- Guides the carriage of a pneumatic picker over 120 mm of travel; two work side by side.
- Datum: floor of the seat in the beam root.
- Root: blind seat, 20.02 mm bore, 10 mm deep; an M6 screw comes through its floor and reaches 14.5 mm into the rod.
- End plate: its face is 514 mm beyond the root's face; blind seat of the same bore, 13 mm deep, with a radial M5 clamp screw 6 mm in. The rod must not touch this seat's floor.
- Two LM20UU ball bushings run on it.
- Load: 330 N across the rod at mid-span when the lift stops; a 72 N m couple when a sprue sticks.
- Plastic dust and oil mist.
- 800 a year.

Ball bushings need a hard, ground surface, which bought shaft steel already has. So the work is only cutting to length, facing, chamfering and one thread. The chromed surface also stands up to oil mist and dust.

Length follows from the seats: 10 + 514 + 12 = 536 mm. It bottoms in the root and stops 1 mm short in the end plate, so small length errors don't hold that plate off its own seat.

At 20 mm diameter and 330 N in mid-span, the bending stress is 330 × 514 / 4 / 785 = 54 MPa, and the sag is about 0.6 mm if the ends are taken as free to tilt. The couple from a stuck sprue bends the rod harder: at worst, close to one end, nearly all of it lies on one side, which gives 72 000 / 785 = 92 MPa. Shaft steel yields only above 300 MPa, so 20 mm is enough for both.

One end has an M6 thread, 17 mm deep, for the screw that pulls the rod home. The other stays plain because its clamp screw presses on the side. Both ends have 1 mm chamfers, which help the bushings' balls over the edge at assembly.

The model, in build123d:

```python
"""Guide rod. z = 0 is its plain end, in the end plate; its tapped end, at z = 536, bears on the datum, the floor of the root's seat."""

from collections import namedtuple
from build123d import *

Z = Vector(0, 0, 1)
CUT = Mode.SUBTRACT
LEAD_IN = 0.5
ROOT_X = -126
TIP_X = -640
ROD_D = 20
ROD_IN_ROOT = 10
ROD_IN_END = 12
COARSE = {3: 0.5, 4: 0.7, 5: 0.8, 6: 1, 8: 1.25, 10: 1.5, 12: 1.75, 16: 2}


def aim(at, along, across=None):
    """A place whose z points along, and whose x points across."""
    return Plane(origin=at, z_dir=along, x_dir=across).location


def outline(corners, plane=Plane.XY):
    """A closed sketch through corners (u, v), rounded where they are (u, v, radius)."""
    with BuildSketch(plane) as sketch:
        Polygon(*[c[:2] for c in corners], align=None)
        for u, v, radius in (c for c in corners if len(c) > 2 and c[2]):
            fillet(sketch.vertices().sort_by_distance((u, v, 0))[0], radius)
    return sketch.sketch


def half_section(steps):
    """The sketch to revolve about z, from (diameter, z) corners."""
    return outline([(d / 2, z) for d, z in steps], Plane.XZ)


Bore = namedtuple("Bore", "kind at along d depth through pitch sunk sunk_d", defaults=(False, 0, 0, 0))


def tapped(d, places, along, depth, through=False, pitch=None):
    return [Bore("tap", Vector(p), along, d, depth, through, pitch or COARSE[d]) for p in places]


def first_drill(hole):
    """Diameter and full depth of the drill that opens a hole."""
    d, extra = {"tap": (round(hole.d - hole.pitch + 1e-6, 1), 2 * hole.pitch), "ream": (round(hole.d - 0.2, 1), 1)}.get(hole.kind, (hole.d, 0))
    return d, hole.depth + extra


def drill(*groups):
    """Cuts holes into the part in hand. Fits have a lead-in, and blind holes end in the drill's point."""
    cutters = []
    for hole in (h for group in groups for h in group):
        fit = hole.kind in ("ream", "bore")
        steps = [(hole.sunk_d, 0), (hole.sunk_d, hole.sunk), (hole.d, hole.sunk)] if hole.sunk else [(hole.d + 2 * LEAD_IN, 0), (hole.d, LEAD_IN)] if fit else [(hole.d, 0)]
        steps = [(0, -0.3), (steps[0][0], -0.3), *steps, (hole.d, hole.depth)]
        if hole.through or hole.kind == "bore":
            steps.append((0, hole.depth))
        else:
            d, depth = first_drill(hole)
            steps += [(d, hole.depth), (d, depth)] * (depth > hole.depth) + [(0, depth + 0.3 * d)]
        cutters.append(aim(hole.at, hole.along) * Solid.revolve(half_section(steps).face(), 360, Axis.Z))
    for cutter in cutters:
        add(cutter, mode=CUT)


def solid_of(steps):
    return half_section([(0, steps[0][1]), *steps, (0, steps[-1][1])])


BEAM_L = ROOT_X - TIP_X
ROD_L = BEAM_L + ROD_IN_ROOT + ROD_IN_END
GUIDE_ROD = [(ROD_D - 2, 0), (ROD_D, 1), (ROD_D, ROD_L - 1), (ROD_D - 2, ROD_L)]
GUIDE_ROD_HOLES = tapped(6, [(0, 0, ROD_L)], -Z, 17)

with BuildPart() as part:
    revolve(solid_of(GUIDE_ROD), Axis.Z)
    drill(GUIDE_ROD_HOLES)

result = part.part
```
